This is the white outer skin of the left pillar on a restaurant robot. x counts outward from the robot's middle, y rearward from the drive axle, z up from the floor.

It closes against a dark inner cover at x 221. The shared outline runs through (y, z) = (100, 362), (230, 1124), (30, 1064) and (-208, 280), with the two upper corners rounded 35 and 60 mm. Below, it meets another panel along a seam that climbs from (-172, 312) to (90, 414), then runs level, with a 0.6 mm gap. Screws of 3.5 mm come through the inner cover, reaching 10 mm past x 221, at (58, 1031), (198, 1046), (-40, 774), (150, 771), (-147, 422) and (90, 444).

Inside stands a steel tube, 50 mm wide, its outer face at x 235. Do not pass x 275, and remember the aisles are narrow. Staff push a dead robot here with up to 110 N. The outside should be smooth for wiping. 2,000 needed yearly.

A smooth, curved skin some 800 mm tall, with fixings only on its back, suits injection moulding. The material is white PC-ABS V0, 3 mm thick.

Six bosses reach from the skin to x 221, where the inner cover's screws arrive. Each is 7.5 mm across with a 2.9 mm pilot hole. The hole runs the boss's full length and stops 0.9 mm into the skin, so the outside stays closed and the boss's root isn't a solid lump. The hole alone wouldn't keep the root from sinking and showing: the ring round it is 2.6 to 2.8 mm thick there, where a 3 mm skin bears about 1.8 mm. So a groove about 2 mm wide runs round each boss's foot, as deep into the skin's back as the hole, 0.9 mm along x. It leaves 2.1 to 2.2 mm of skin, and the thickest spot in the root comes down from as much as 3.8 mm to 3.3 mm at most, about what a 1.8 mm ring would give. Bosses, grooves and rim taper along x, the way the mould opens.

The edge stands at x 228, and from there the surface swells to a flat field at x 250. Over that field the skin's back is 12 mm clear of the tube. Going further out would only take width from the aisle. The lower edge follows the seam and keeps 0.3 mm back from it at x 223, half of the gap. It tapers by 0.6 degrees, so at the outer face, up to x 241, it lies 0.5 mm back; with the other panel tapered alike, the gap that one sees grows to about 1 mm.

CAD program (CadQuery, mm):

```python
"""Left upper panel."""

import math
import cadquery as cq

WALL = 3  # of all covers
GAP = 0.6  # between covers
DRAFT = 1.5
RIM_X = 221  # where the white panel meets the dark covers
EDGE_X = 228  # its rounded edge
FIELD_X = 250  # its flat upper field
SLOT_Z = (150, 183)  # the lidar looks out between these heights
NOTCH_Y = -101
NOTCH_BEVEL = (238.5, 7)  # x at which the bevel round the notch begins; its fall toward the front
SIDE_END_Y = 238
PILLAR_OUTLINE = [(SIDE_END_Y, 231, 20), (100, 362, 120), (230, 1124, 35), (30, 1064, 60), (-208, 280, 230)]
SIDE_OUTLINE = [*PILLAR_OUTLINE, (-190, SLOT_Z[1], 4), (NOTCH_Y, SLOT_Z[1], 6), (NOTCH_Y, SLOT_Z[0], 6), (-184, SLOT_Z[0], 4), (-159, 21, 48), (150, 21, 200), (SIDE_END_Y, 44, 20)]
SIDE_FRONT = [(0, -158), (150, -184), (275, -201), (340, -190), (460, -154), (1150, 56)]  # z, y
SIDE_REAR = [(0, 240), (180, 240), (235, 226), (315, 152), (400, 111), (480, 121), (560, 134), (1150, 235)]  # z, y
SIDE_CROWN = [(-60, 233), (20, 239), (130, 247), (230, 249), (330, 244), (375, 242), (405, 245), (450, 254), (520, 258), (1200, 258)]  # height at y = 0 along the seam's slope, x
SIDE_WRAP = [(100, 0), (135, 0), (170, 4), (200, 14), (222, 30), (SIDE_END_Y, 48), (250, 65)]  # y, how far the base's rear corner draws in
SEAM_SLOPE = 0.39
SIDE_SEAM = [(-260, 312, 0), (-172, 312, 60), (90, 414, 60), (300, 414, 0)]
INNER_SCREWS = [(58, 1031), (198, 1046), (-40, 774), (150, 771), (-147, 422), (90, 444)]  # y, z
INNER_BOSS = (7.5, 2.9)  # across, pilot hole
BOSS_GROOVE = (12.4, 0.9)  # round each boss's foot, against sink marks: across at the boss's free end, depth along x


def curve(table):
    """A smooth function through a table, which never overshoots it and runs on straight past its ends."""
    places, values = zip(*table)
    rates = [(q - p) / (b - a) for (a, p), (b, q) in zip(table, table[1:])]
    slopes = [rates[0], *(2 * p * q / (p + q) if p * q > 0 else 0 for p, q in zip(rates, rates[1:])), rates[-1]]

    def value(x):
        k = sum(place <= x for place in places) - 1
        if not 0 <= k < len(rates):
            k = max(k, 0)
            return values[k] + slopes[k] * (x - places[k])
        step = places[k + 1] - places[k]
        t = (x - places[k]) / step
        return (1 - t) ** 2 * ((1 + 2 * t) * values[k] + t * step * slopes[k]) + t * t * ((3 - 2 * t) * values[k + 1] + (t - 1) * step * slopes[k + 1])

    return value


def slope(degrees):
    return math.tan(math.radians(degrees))


def sin(degrees):
    return math.sin(math.radians(degrees))


def cos(degrees):
    return math.cos(math.radians(degrees))


def spread(*runs):
    """Places along runs of start, steps, end, steps, end ..."""
    return [a + (b - a) * k / n for a, n, b in zip(runs[::2], runs[1::2], runs[2::2]) for k in range(n)] + [runs[-1]]


def oblong(width, height, radius=0, at=(0, 0)):
    return [(at[0] + u * width / 2, at[1] + v * height / 2, radius) for u, v in ((-1, -1), (1, -1), (1, 1), (-1, 1))]


def contour(corners, inset, on, offset):
    """A closed outline through (u, v, radius) corners, drawn in by inset, at an offset from a plane."""
    points = [cq.Vector(u, v) for u, v, _ in corners]
    hand = math.copysign(1, sum(a.cross(b).z for a, b in zip(points, points[1:] + points[:1])))
    runs = []
    for k, (here, (_, _, radius)) in enumerate(zip(points, corners)):
        come, go = (here - points[k - 1]).normalized(), (points[(k + 1) % len(points)] - here).normalized()
        turn = math.atan2(come.cross(go).z, come.dot(go))
        both = come + go
        here = here + cq.Vector(-both.y, both.x) * (hand * inset / (1 + math.cos(turn)))
        if radius:
            radius = max(radius - inset * hand * math.copysign(1, turn), 0.4)
            reach = radius * abs(math.tan(turn / 2))
            runs.append([here - come * reach, here + (go - come).normalized() * (radius / math.cos(turn / 2) - radius), here + go * reach])
        else:
            runs.append([here])
    path = cq.Workplane(on).workplane(offset=offset).moveTo(runs[0][0].x, runs[0][0].y)
    for k, run in enumerate(runs):
        if k:
            path = path.lineTo(run[0].x, run[0].y)
        if len(run) == 3:
            path = path.threePointArc(run[1], run[2])
    return path.close().val()


def prism(corners, on, start, end, inset, draft):
    """An outline swept square to a plane from start to end; it narrows on the way by draft."""
    return cq.Solid.makeLoft([contour(corners, inset, on, start), contour(corners, inset + abs(end - start) * slope(draft), on, end)], True)


def peg(at, way, d, length, draft):
    """A round pin from a point along a way; it narrows on the way by draft."""
    return cq.Solid.makeCone(d / 2, d / 2 - length * slope(draft), length, cq.Vector(*at), way)


def under(place, net, depth, way):
    """The solid that lies from a sculpted surface along a way. place(u, v) gives its points; it is sunk square to itself by depth."""
    def sunk(u, v):
        here = place(u, v)
        if not depth:
            return here
        normal = (place(u + 0.2, v) - here).cross(place(u, v + 0.2) - here).normalized()
        return here + normal * math.copysign(depth, normal.dot(way))

    surface = cq.Face.makeSplineApprox([[sunk(u, v) for u in net[0]] for v in net[1]], tol=0.3, minDeg=3, maxDeg=3)
    return cq.Solid.extrudeLinear(surface, way)


def one(shape):
    """The largest solid of a result."""
    return max(shape.Solids(), key=lambda solid: solid.Volume())


X = cq.Vector(1, 0, 0)
ACROSS = "YZ"  # (y, z) outlines, swept along x
side_front, side_rear, side_crown, side_wrap = map(curve, (SIDE_FRONT, SIDE_REAR, SIDE_CROWN, SIDE_WRAP))


def side_x(y, z):
    """How far out the left side panel stands at a place."""
    def swell(inside, width):
        return 1 - math.exp(-inside / width) if inside > 0 else inside / width

    broad = 1 - min(max(z - 300, 0) / 700, 1)
    top = (PILLAR_OUTLINE[3][1] + 0.3 * (y - PILLAR_OUTLINE[3][0]) - z) * 0.96
    swells = [swell(y - side_front(z), 30 + 24 * broad), swell(side_rear(z) - y, 30 + 16 * broad), swell(top, 24), swell(z - SIDE_OUTLINE[-2][1] + 8, 16)]
    rise = 1 - math.sqrt(sum((1 - s) ** 2 for s in swells))
    return EDGE_X + (side_crown(z - SEAM_SLOPE * y) - EDGE_X) * (rise if rise > 0 else 0.6 * math.tanh(rise / 0.6)) - (side_wrap(y) if z < 500 else 0)


def side_skin(depth=0.0):
    def place(share, z):
        front, rear = side_front(z) - 9, side_rear(z) + 9
        y = front + (rear - front) * share / 400
        return cq.Vector(side_x(y, z), y, z)

    swept = prism(SIDE_OUTLINE, ACROSS, RIM_X - 60, FIELD_X - depth, depth - 60 * slope(DRAFT), DRAFT)
    on = cq.Plane(
        origin=(NOTCH_BEVEL[0], NOTCH_Y, sum(SLOT_Z) / 2),
        xDir=(sin(NOTCH_BEVEL[1]), cos(NOTCH_BEVEL[1]), 0),
        normal=(cos(NOTCH_BEVEL[1]), -sin(NOTCH_BEVEL[1]), 0),
    )
    bevel = prism(oblong(160, SLOT_Z[1] - SLOT_Z[0], 7, (-80, 0)), on, -2, 14, 2 - depth / cos(45), -45)
    sculpted = under(place, (spread(0, 40, 400), spread(8, 124, 1124)), depth, cq.Vector(-140, 0, 0))
    return one(cq.Workplane(obj=swept).cut(bevel).intersect(sculpted).val())


def behind_side():
    """All that lies inboard of the left side panel's rim."""
    rim = [(RIM_X - side_wrap(y), y) for y in spread(SIDE_WRAP[0 + 1][0], 6, SIDE_WRAP[-1][0])]
    base = (
        cq.Workplane("XY", origin=(0, 0, -50))
        .spline(rim, tangents=[(0, 1), (-1.4, 1)])
        .lineTo(0, SIDE_WRAP[-1][0] + 60)
        .lineTo(0, -300)
        .lineTo(RIM_X, -300)
        .close()
        .extrude(520)
    )
    return base.union(cq.Workplane("XY", origin=(0, -300, 470)).box(RIM_X, 610, 730, centered=False))


def past_seam(z):
    """All that lies past the side panel's seam toward a height, less half of the gap."""
    return prism([*SIDE_SEAM, (SIDE_SEAM[-1][0], z, 0), (SIDE_SEAM[0][0], z, 0)], ACROSS, RIM_X - 70, FIELD_X + 10, GAP / 2 - 72 * slope(0.6), 0.6)


PILLAR_SCREWS = [(RIM_X, y, z) for y, z in INNER_SCREWS]  # where the inner cover's wells meet the panels' bosses


def boss(end, way, size, length=60):
    """A screw boss from its free end toward the wall that carries it."""
    return peg(end, way, size[0], length, -0.7).cut(peg(end, way, size[1], length, 0.55))


def make_left_upper_panel():
    inside = side_skin(WALL)
    deeper = inside.translate(X * BOSS_GROOVE[1])
    grooves = [one(deeper.intersect(peg(at, X, BOSS_GROOVE[0], 60, 0.7))) for at in PILLAR_SCREWS]  # they deepen the pilot holes too
    room = one(inside.fuse(*grooves)).cut(*[boss(at, X, INNER_BOSS) for at in PILLAR_SCREWS])
    return (
        cq.Workplane(obj=side_skin())
        .intersect(past_seam(1200))
        .cut(cq.Workplane(obj=room))
        .cut(behind_side())
    )


result = make_left_upper_panel()
```
